We need the face of a small camera drone: it closes the nose and holds the forward lamps and sensors. Millimetres; x from the centreline, y forward, z from the ground.

- Fills the gap between belly chin, z 3.6, and roof, z 29, from y 77 forward. Their plan is 71 wide at y 77 and narrows at 45° to 37 at y 94. The belly's jowls bulge to (±29.5, 87).
- Two 1.4 screws from above into posts at (±9.5, 83), tops at z 25.7.
- The deck behind, z 20 to 20.9 and 28 wide, ends at y 92.6. A notch in its middle, 8.8 wide from y 87.5 forward, leaves room for the receiver's seat.
- Camera, 21.6 wide, pivots at y 89.2, z 11.5. Its top is 7 above the pivot, and this piece must stop it at 9° up. It also tilts 75° down.
- Lamp lenses, 7 diameter, at (±28.3, z 22.2), inserted from behind.
- Infrared parts, 3 diameter: receiver at (0, z 24.2), emitters at (±21, z 15), all looking ahead.

Dry use, light knocks, 100,000 a year.

All the lamps and sensors look ahead, so I draw the moulding forward and every seat comes straight out of the tool. Only the screw holes in the two lugs run across the draw; one slide from above, with two pins, forms both. The material is ABS with a 1.1 mm wall.

The outside follows the neighbours' plan with 0.1 mm set back, and ends 0.05 mm short of chin and roof at y 77. The draft on these edges opens both gaps to 0.23 mm at the front face.

The camera opening is 23.4 mm wide and open at the bottom, so the camera can swing down. Its upper edge lies 7.8 mm above the pivot, where the camera's top meets it at 9° up.

Each lens sits in a sleeve behind the 45° cheek. The emitters look out of recessed ducts, whose back walls at y 85.5 hold them in 3.08 mm holes. The upper outer corner of each duct passes only 0.1 mm from the lens sleeve, and core steel between them, 1.8 mm deep, would be too thin to last. So a small block fills that gap and joins the two walls; the steel on either side of it is about 1 mm thick at its edge. The receiver has its own boss with a flared mouth. Two lugs, 1.2 mm thick, run back from the front wall to the posts.

The model, in FreeCAD:

```python
"""Nose fascia."""

import math
import FreeCAD as App
import Part
from FreeCAD import Vector

NOSE_WALL = 1.1
LUG = 1.2
DRAFT = 0.6
SLOPE = math.tan(math.radians(DRAFT))
GLUE = 0.08
LEAD_IN = 0.3
SMALL_CLEAR = 1.6
CHIN = 3.6
EAVE = 29
TAIL, CHEEK, NOSE = -74.3, 77, 94
AFT_PLAN = [(17.8, TAIL, 2), (33.6, -61, 3), (35, -26, 3), (26.8, -17.5, 2), (26.8, 26.5, 2)]
HULL_PLAN = [*AFT_PLAN, (38, 36.3, 2.5), (35.5, CHEEK, 0), (18.5, NOSE, 0)]
JOWL_PLAN = [(20, 90.2, 0), (29.5, 87, 4), (34.8, 76, 0), (20, 76, 0)]
JOWL_TOP = 20
FASCIA_SCREWS, FASCIA_LUG = [(9.5, 83)], 25.7
LAMP_AT = (28.3, 22.2)
LAMP_D = 7
LED_D = 3
NOSE_EYE, NOSE_EYE_BACK = 24.2, 89.5
DUCT_X, DUCT_TOP, DUCT_BACK = (18.7, 23.4), 18, 85.5
EMITTER_LEVEL = 15
DUCT_EMITTER = sum(DUCT_X) / 2
CAMERA_PIVOT = (89.2, 11.5)
CAMERA_HIGH = 7
CAMERA_BAY = 11.6
LEVEL = App.Placement()
AHEAD = App.Placement(Vector(0, 0, 0), App.Rotation(180, 0, 90))  # sketches across the body, raised toward the nose


def pairs(places):
    return [(s * x, y) for x, y in places for s in (1, -1)]


def both(half):
    return [*half, *((-x, y, r) for x, y, r in reversed(half))]


def rect(x0, x1, y0, y1, r=0.0):
    return [(x0, y0, r), (x1, y0, r), (x1, y1, r), (x0, y1, r)]


def outline(plan, inset=0.0):
    """The wire through corners (x, y, radius), with every side moved in by inset."""
    if sum(a[0] * b[1] - b[0] * a[1] for a, b in zip(plan, plan[1:] + plan[:1])) < 0:
        plan = plan[::-1]
    points, turns = [Vector(x, y, 0) for x, y, _ in plan], []
    for k, here in enumerate(points):
        come, go = (here - points[k - 1]).normalize(), (points[(k + 1) % len(points)] - here).normalize()
        turn = math.atan2(come.cross(go).z, come.dot(go))
        inward = Vector(0, 0, 1).cross(come + go).normalize()
        corner = here + inward * (inset / math.cos(turn / 2))
        radius = max(plan[k][2] - math.copysign(1, turn) * inset, 0.2) if plan[k][2] else 0
        reach, bulge = radius * abs(math.tan(turn / 2)), math.copysign(radius / math.cos(turn / 2) - radius, turn)
        turns.append((corner - come * reach, corner + inward * bulge, corner + go * reach, radius))
    edges = []
    for (start, middle, end, radius), following in zip(turns, turns[1:] + turns[:1]):
        if radius:
            edges.append(Part.Arc(start, middle, end).toShape())
        edges.append(Part.makeLine(end, following[0]))
    return Part.Wire(edges)


def stepped(plan, levels, at=LEVEL):
    """The plan lofted straight through levels (height, inset)."""
    wires = [outline(plan, inset).translated(Vector(0, 0, z)) for z, inset in levels]
    return Part.makeLoft(wires, True, True).transformed(at.toMatrix())


def drafted(plan, z0, z1, inset=0.0, at=LEVEL, draft=1):
    """The plan extruded from z0 to z1; it narrows on the way (draft 1), widens (-1) or stays (0)."""
    if not draft:
        face = Part.Face(outline(plan, inset)).translated(Vector(0, 0, z0))
        return face.extrude(Vector(0, 0, z1 - z0)).transformed(at.toMatrix())
    return stepped(plan, [(z0, inset), (z1, inset + draft * SLOPE * abs(z1 - z0))], at)


def posts(places, d, z0, z1, at=LEVEL, draft=1, tip=None):
    """Round posts or holes, d across at z0, and drafted toward z1 or ending tip across."""
    high = abs(z1 - z0)
    tip = d - 2 * draft * SLOPE * high if tip is None else tip
    axis = Vector(0, 0, z1 - z0)
    solids = []
    for x, y in places:
        base = Vector(x, y, z0)
        if tip != d:
            post = Part.makeCone(d / 2, tip / 2, high, base, axis)
        else:
            post = Part.makeCylinder(d / 2, high, base, axis)
        solids.append(post.transformed(at.toMatrix()))
    return solids


def holes(places, d, z0, z1, at=LEVEL):
    return posts(places, d, z0, z1, at, draft=0)


def lead_ins(places, d, mouth, inward, at=LEVEL):
    """Chamfers the mouths of holes that run from a level, up (1) or down (-1)."""
    return posts(places, d + 2 * LEAD_IN, mouth, mouth + inward * (LEAD_IN + 0.1), at, tip=d - 0.2)


def mirrored(plan, side):
    return [(side * x, y, r) for x, y, r in plan]


HULL = both(HULL_PLAN)


def fascia_form(inset=0.0):
    form = drafted(HULL, 0, EAVE + 1, inset + 0.1, draft=0)
    for side in (1, -1):
        jowl = outline(mirrored(JOWL_PLAN, side), inset + 0.1)
        ends = [jowl.translated(Vector(0, 0, CHIN)), jowl.translated(Vector(0, -5, JOWL_TOP))]
        form = form.fuse(Part.makeLoft(ends, True, True)).removeSplitter()
    for side in (1, -1):
        duct = rect(side * DUCT_X[0], side * DUCT_X[1], -2, DUCT_TOP)
        form = form.cut(drafted(duct, DUCT_BACK - inset, NOSE + 1, -inset, AHEAD, draft=-1))
    return form


def make_fascia():
    lamps = pairs([LAMP_AT])

    room = fascia_form(NOSE_WALL)
    room = room.cut(posts(lamps, LAMP_D + 2 * LUG, CHEEK, NOSE, AHEAD, draft=-1))
    for side in (1, -1):  # join each duct's corner to the lens sleeve, where the core's steel would be too thin
        joint = rect(side * (DUCT_X[1] + 0.6), side * (DUCT_X[1] + 2.6), DUCT_TOP + 0.3, DUCT_TOP + 2.3)
        room = room.cut(drafted(joint, DUCT_BACK - NOSE_WALL, NOSE, at=AHEAD, draft=-1))

    fascia = fascia_form().cut(room)
    fascia = fascia.common(drafted(rect(-42, 42, CHIN + 0.05, EAVE - 0.05), CHEEK, NOSE + 1, at=AHEAD))
    fascia = fascia.cut(holes(lamps, LAMP_D + GLUE, CHEEK, CHEEK + 2.5, AHEAD))
    fascia = fascia.cut(posts(lamps, LAMP_D + GLUE + 0.04, CHEEK + 2.5, NOSE, AHEAD, draft=-1))
    bay = rect(-CAMERA_BAY, CAMERA_BAY, -3, CAMERA_PIVOT[1] + CAMERA_HIGH + 0.7, 2.6)
    fascia = fascia.cut(drafted(bay, NOSE - 3, NOSE + 1, -0.1, AHEAD, draft=0))
    eye = [(0, NOSE_EYE)]
    fascia = fascia.fuse(posts(eye, 7.2, NOSE_EYE_BACK, NOSE - 1, AHEAD, draft=-1)).removeSplitter()
    fascia = fascia.cut(holes(eye, LED_D + GLUE, NOSE_EYE_BACK, NOSE, AHEAD))
    fascia = fascia.cut(lead_ins(eye, LED_D, NOSE_EYE_BACK, 1, AHEAD))
    fascia = fascia.cut(posts(eye, 4.6, NOSE - 1.8, NOSE, AHEAD, tip=5.6))
    emitters = pairs([(DUCT_EMITTER, EMITTER_LEVEL)])
    fascia = fascia.cut(holes(emitters, LED_D + GLUE, DUCT_BACK - NOSE_WALL, DUCT_BACK, AHEAD))
    for x, y in pairs(FASCIA_SCREWS):
        lug = rect(x - 2.6, x + 2.6, FASCIA_LUG, FASCIA_LUG + LUG)
        fascia = fascia.fuse(drafted(lug, y - 2.6, NOSE - 1, at=AHEAD, draft=-1)).removeSplitter()
    fascia = fascia.cut(holes(pairs(FASCIA_SCREWS), SMALL_CLEAR, FASCIA_LUG - 1, FASCIA_LUG + 2))
    return fascia.removeSplitter()


result = make_fascia()
Part.show(result)
```
